This is the robot-side half of a 60 mm wheel that rolls on nine free barrels. Distances run from the wheel's middle plane toward the robot. The 7.99 mm axle ends at 2.3 and has a flat, 3.0 from its centre, as far as 14.3. An M3 screw from outside draws the wheel against a bearing's inner ring, 10.6 across, at 18.7; on the way lies a wall hole of 11.4, where hair must stay out. Pins of 2 by 32 mm cross the middle plane 24.8 from the axle at 45 degrees, near ends turned clockwise seen from the robot, each with a barrel 25.3 long. The outer half has a 2 mm web with a 6.5 centre hole, three 2.6 holes at 10.5 radius and, midway between these, a 2.4 peg and a 2.6 hole. The wheel carries 30 N and 0.12 N m; 20,000 are needed yearly.

The pins must stay put while the barrels are slid on, so this half grips them. Their holes slant at 45 degrees and cannot be cored along the axle. The hub is therefore moulded in ABS and then drilled: 1.98 mm for a light press, 3.15 deep. When the wheel stands on a barrel's end, one pin end takes almost all of the 30 N: 30 / (2 × 3.15) = 4.8 MPa.

Nine rounded lugs carry the holes. They reach 29.25 mm from the axle and so stay off the floor. Their flat faces leave each barrel 0.2 mm of end play a side.

A tapering nose, 10.4 mm at its tip, butts on the bearing's ring and leaves about 0.4 mm in the wall's hole. That alone does not keep hair out, which is under 0.1 mm thick. The wall's designer is therefore asked for a felt ring, 10.4 mm in bore, 20 mm outside and 2 mm thick, glued round the hole on the wall's wheel side. The nose's tip just passes through it, and the taper, 10.6 to 10.8 mm across there, squeezes the felt by 0.1 to 0.2 mm a side, so that no gap is left. The wall has no such ring yet; until it is fitted, hair can get in and this need is missed. The nose's bore has a flat 11.6 mm long; 0.12 N m puts 45 N on the flat's edge. A 6.4 mm spigot and a peg locate the outer half, and three bosses take its screws.

CAD program (FreeCAD, mm):

```python
"""Left hand inner hub."""

import math
import FreeCAD as App
import Part
from FreeCAD import Vector

WALL = 2
DRAFT = 1
PIN_DRAFT = 0.55
FILLET = WALL / 2
ROOT_R = WALL / 4
SMALL = dict(pilot=1.7, boss=4.6)
TRACK = 175
ROLLERS, ROLLER_ANGLE = 9, 45
ROLLER_ORBIT = 24.8
PIN_L = 32
PIN_DRILL = 5 / 64 * 25.4  # a light press, which ABS bears
FLANGE_R, FLANGE_Z, FLANGE_TOP = 25.5, 11.6, 14.4
BARREL_R, BARREL_BORE, WEB = 17.4, 15.2, 2
LUG_R, LUG_AT, LUG_TAIL = 3, (24.1, 10.4), (15.8, 17.6)  # radial, tangential
LUG_CHIN = 2.3  # length and end radius of the lug's inner part, which reaches round the pin's end
LUG_FACE = 12.85  # along the roller, from its middle
HUB_SCREW_R, HUB_SCREWS = 10.5, 3
HUB_SPIGOT, HUB_PEG, HUB_PEG_L = 6.4, 2.4, 1.8  # each half has a peg, whose tip takes the gate's scar
BEARING_BORE = 8
BEARING_W = 5
BEARING_X = 63.8  # the bearing's face away from the wheel, from the robot's middle plane
NOSE_D = 10.4  # the tip just passes through the felt ring that the wall still needs, and the nose's taper fills it
COLLAR_L = 7.5
AXLE_L = 33.9
AXLE_FLAT = 3
AXLE_FLAT_L = 12
AXLE_THREAD = 3
AXLE_X = BEARING_X - COLLAR_L - BEARING_W
ORIGIN, UP = Vector(0, 0, 0), Vector(0, 0, 1)


def tan(angle):
    return math.tan(math.radians(angle))


def polar(r, angle):
    return r * math.cos(math.radians(angle)), r * math.sin(math.radians(angle))


def post(places, d, tip, root, draft=DRAFT):
    """Round bosses or cored holes, d across at the height tip, that widen toward the height root."""
    wide = d / 2 + abs(root - tip) * tan(draft)
    low, high = (d / 2, wide) if tip < root else (wide, d / 2)
    posts = []
    for x, y in places:
        base = Vector(x, y, min(tip, root))
        if not draft:
            posts.append(Part.makeCylinder(d / 2, abs(root - tip), base))
        else:
            posts.append(Part.makeCone(low, high, abs(root - tip), base))
    return posts


def pad(place, size, tip, root, draft=DRAFT):
    """A rib, pad or pocket of that size at the height tip, that widens toward the height root."""
    more = abs(root - tip) * tan(draft)
    outlines = []
    for z, extra in ((root, more), (tip, 0)):
        x, y = size[0] / 2 + extra, size[1] / 2 + extra
        corners = [(-x, -y), (x, -y), (x, y), (-x, y), (-x, -y)]
        outlines.append(Part.makePolygon([Vector(place[0] + a, place[1] + b, z) for a, b in corners]))
    return Part.makeLoft(outlines, True, True)


def turned(outline, base=ORIGIN, axis=UP):
    """A ring or disc from the closed outline of its section."""
    return Part.makeSolid(Part.Face(outline).revolve(base, axis, 360))


def rounded(before, corner, after, r=FILLET):
    """Start, middle and end of the arc that rounds a corner between two lines."""
    u, v = (before - corner).normalize(), (after - corner).normalize()
    half = u.getAngle(v) / 2
    inward = (u + v).normalize()
    reach = r / math.tan(half)
    return corner + u * reach, corner + inward * (r / math.sin(half) - r), corner + v * reach


def rings(shape, r, z, places):
    """The shape's round edges of radius r at the height z, about those places."""
    return [e for e in shape.Edges for x, y in places
            if all(abs(v.Z - z) < 0.01 and abs(math.hypot(v.X - x, v.Y - y) - r) < 0.01 for v in e.Vertexes)]


def blend(shape, places, d, tip, draft=DRAFT, r=ROOT_R):
    """Rounds the seams along which posts meet the web."""
    return shape.makeFillet(r, rings(shape, d / 2 + (tip - WEB) * tan(draft), WEB, places))


def pilots(places, screw, mouth, depth):
    """Pilot holes for thread-forming screws, from the height mouth over the signed depth."""
    return post(places, screw["pilot"] - (abs(depth) - 2) * tan(2 * PIN_DRAFT), mouth + depth, mouth, PIN_DRAFT)


def roller_place(hand):
    return App.Placement(Vector(ROLLER_ORBIT, 0, 0), App.Rotation(Vector(1, 0, 0), -hand * ROLLER_ANGLE))


def pin_hole():
    """The inner half's blind hole, drilled along the roller; the pin is pressed to its floor."""
    r = PIN_DRILL / 2
    points = [(0, LUG_FACE - 1), (r, LUG_FACE - 1), (r, PIN_L / 2), (0, PIN_L / 2 + r / tan(59)), (0, LUG_FACE - 1)]
    return turned(Part.makePolygon([Vector(x, 0, z) for x, z in points]))


def hub_lug(hand):
    """A bullet-shaped lug, with the roller's thrust face and the seat for its pin."""
    head, tail = (Vector(r, hand * t, FLANGE_Z) for r, t in (LUG_AT, LUG_TAIL))

    def upright(x, z):
        return head + Vector(x, 0, z)

    chin_x, slant = LUG_R - 0.04, math.sqrt(0.5)
    top, side = upright(0, LUG_R), upright(LUG_R, 0)
    chin, end = upright(chin_x, -LUG_CHIN), upright(chin_x - LUG_CHIN, -2 * LUG_CHIN)
    bottom = upright(0, -2 * LUG_CHIN)
    lug = turned(Part.Wire([
        Part.Arc(top, upright(LUG_R * slant, LUG_R * slant), side).toShape(),
        Part.LineSegment(side, chin).toShape(),
        Part.Arc(chin, upright(chin_x - LUG_CHIN + LUG_CHIN * slant, -LUG_CHIN - LUG_CHIN * slant), end).toShape(),
        Part.LineSegment(end, bottom).toShape(),
        Part.LineSegment(bottom, top).toShape(),
    ]), head)

    length = (tail - head).Length
    along = (tail - head) * (1 / length)
    points = [(0, 0), (length + 1, 0), (length, 1.5), (0, LUG_R - 0.15), (0, 0)]
    lug = lug.fuse(turned(Part.makePolygon([head + along * x - UP * y for x, y in points]), head, along))

    place = roller_place(hand).toMatrix()
    box = Part.makeBox(9, 6.8, 3, Vector(-4.5, -3.4, LUG_FACE - 3))
    lug = lug.cut(box.transformed(place))  # the roller's thrust face
    return lug.cut(pin_hole().transformed(place))


def hub_flange(hand):
    """Web, barrel and flange with its nine lugs."""
    points = [(BARREL_BORE + 2.5, FLANGE_TOP), (BARREL_BORE + 0.6, FLANGE_TOP), (BARREL_BORE + 0.2, FLANGE_TOP - 0.4),
              (BARREL_BORE, WEB), (0, WEB), (0, 0),
              (BARREL_R - 0.2, 0), (BARREL_R, FLANGE_Z), (FLANGE_R, FLANGE_Z), (FLANGE_R - 0.3, FLANGE_Z + 1)]
    points = [Vector(x, 0, z) for x, z in points]
    inner, outer = rounded(*points[2:5]), rounded(*points[6:9])
    edges = Part.makePolygon(points[:3] + [inner[0]]).Edges
    edges.append(Part.Arc(*inner).toShape())
    edges += Part.makePolygon([inner[2]] + points[4:7] + [outer[0]]).Edges
    edges.append(Part.Arc(*outer).toShape())
    edges += Part.makePolygon([outer[2]] + points[8:]).Edges
    edges.append(Part.Arc(points[-1], Vector(FLANGE_R - 3.5, 0, FLANGE_TOP - 0.5), points[0]).toShape())
    flange = turned(Part.Wire(edges)).rotated(ORIGIN, UP, hand * 14)  # its seam lies between two lugs

    lug = hub_lug(hand)
    return flange.multiFuse([lug.rotated(ORIGIN, UP, k * 360 / ROLLERS) for k in range(ROLLERS)])


HUB_SCREW_PLACES = [polar(HUB_SCREW_R, k * 360 / HUB_SCREWS) for k in range(HUB_SCREWS)]
INNER_PEG, OUTER_PEG = polar(HUB_SCREW_R, 180), polar(HUB_SCREW_R, 180 / HUB_SCREWS)
hand = -1

nose = TRACK / 2 - BEARING_X - BEARING_W
flat = TRACK / 2 - AXLE_X - AXLE_L + AXLE_FLAT_L - 0.7

hub = hub_flange(hand)
hub = hub.fuse(post([(0, 0)], NOSE_D, nose, WEB / 2, 2.5))
hub = blend(hub, [(0, 0)], NOSE_D, nose, 2.5, FILLET)

# the axle's seat, with its flat
seat = post([(0, 0)], BEARING_BORE + 0.1, WEB, nose, PIN_DRAFT)[0]
seat = seat.cut(pad((AXLE_FLAT + 2.14, 0), (4, 10), flat, WEB, PIN_DRAFT))
seat = seat.fuse(post([(0, 0)], BEARING_BORE + 0.1, nose - 0.4, nose, 45))
hub = hub.cut(seat)

hub = hub.fuse(post([(0, 0)], HUB_SPIGOT, 0, -1.6, -2))
hub = hub.fuse(post([INNER_PEG], HUB_PEG, 0, -HUB_PEG_L, -3))
hub = hub.cut(post([(OUTER_PEG[0], -OUTER_PEG[1])], HUB_PEG + 0.6, 0, WEB, 0))
hub = hub.cut(post([(0, 0)], AXLE_THREAD + 0.4, -WEB, WEB, 0))
hub = hub.fuse(post(HUB_SCREW_PLACES, SMALL["boss"], 6.5, WEB / 2))
hub = blend(hub, HUB_SCREW_PLACES, SMALL["boss"], 6.5)
hub = hub.cut(pilots(HUB_SCREW_PLACES, SMALL, 0, 5.3))

result = hub
Part.show(result)
```
